Stop a strapped-down battery from sliding on the top plate of a quadcopter. The pack weighs 220 g and pulls with up to 17.6 N in hard turns.

With the frame's centre as datum and the nose toward −y: flush screws, 6.2 mm across, lie at (±13, ±27) and must stay free for a driver. The camera mount ends at y = −31. The battery's plug begins at y = 70. The plate is at least 29.6 mm wide between these. Eight windows in it, some 515 mm² together, take away surface under the pad.

The plate may get wet and muddy, and the pad will be replaced when worn. Quantity: 2,000 a year.

Grip and a flat shape suggest sheet, not a moulding. I cut the pad with a knife die from 1.5 mm self-adhesive rubber that already has a diamond grain, so there is no mould to pay for, and a worn pad peels off.

It is 23 mm wide and runs from y = −23.5 to 63.3, clear of camera mount and plug. The front screws' heads end at y = −23.9, just ahead of it. Beside the rear pair the pad narrows to 19.6 mm, and the heads begin at x = 9.9, only 0.1 mm from its edge. Knife-cut rubber laid by hand can stray further than that and lap a head's rim. The 2 mm socket for the driver begins at x = 11.8 and still stays free; an edge that laps is trimmed with a knife.

The pad has about 1,870 mm² and some 1,350 mm² of it touches the plate. At 17.6 N the adhesive sees 0.013 MPa in shear, which is very little. Corners are rounded from 2 to 6 mm; round corners lift less easily. The rear end is cut at a slant.

The part in build123d (millimetres):

```python
"""Battery pad."""

import itertools
import math
from build123d import *

def flip_x(corners):
    return [(-x, y, *rest) for x, y, *rest in reversed(corners)]


def moved(corners, dx, dy):
    return [(x + dx, y + dy, *rest) for x, y, *rest in corners]


def rounded(corners):
    """The closed wire through the corners, each rounded to its radius."""
    points, edges, spans = [Vector(*c[:2]) for c in corners], [], []
    for k, corner in enumerate(corners):
        point, radius = points[k], corner[2] if len(corner) > 2 else 0
        back, ahead = (points[k - 1] - point).normalized(), (points[(k + 1) % len(points)] - point).normalized()
        half = math.radians(back.get_angle(ahead)) / 2
        spans.append((point + back * (radius / math.tan(half)), point + ahead * (radius / math.tan(half))))
        if radius:
            edges.append(Edge.make_three_point_arc(spans[k][0], point + (back + ahead).normalized() * (radius / math.sin(half) - radius), spans[k][1]))
    return Wire(edges + [Edge.make_line(spans[k - 1][1], spans[k][0]) for k in range(len(spans))])


def profiles(outlines, plane=Plane.XY):
    with BuildSketch(plane) as sketch:
        add([Face(rounded(corners)) for corners in outlines])
    return sketch.sketch


def profile(corners, plane=Plane.XY):
    return profiles([corners], plane)


PAD_T, PAD_HALF = 1.5, 11.5
GRAIN_PITCH, GRAIN_W, GRAIN_DEPTH = 2, 1.4, 0.15
PAD_SIDE = [(PAD_HALF, -23.5, 5), (PAD_HALF, 18.5, 2), (9.8, 21.5, 2), (9.8, 32.5, 2), (PAD_HALF, 35.5, 2)]
PAD_OUTLINE = PAD_SIDE + [(PAD_HALF, 56, 6), (-PAD_HALF, 65.5, 4.5)] + flip_x(PAD_SIDE)

reach = max(y for _, y, _ in PAD_OUTLINE)
count = round(reach / GRAIN_PITCH)
groove = [(-GRAIN_W, PAD_T + GRAIN_DEPTH), (0, PAD_T - GRAIN_DEPTH), (GRAIN_W, PAD_T + GRAIN_DEPTH)]
with BuildPart() as pad:
    extrude(profile(PAD_OUTLINE), amount=PAD_T)
    for turn, first in itertools.product((45, -45), (0, 1)):
        grooves = [moved(groove, k * GRAIN_PITCH, 0) for k in range(first - count, count, 2)]
        extrude(profiles(grooves, Plane.XZ.rotated((0, 0, turn))), amount=reach, both=True, mode=Mode.SUBTRACT)

result = pad.part
```
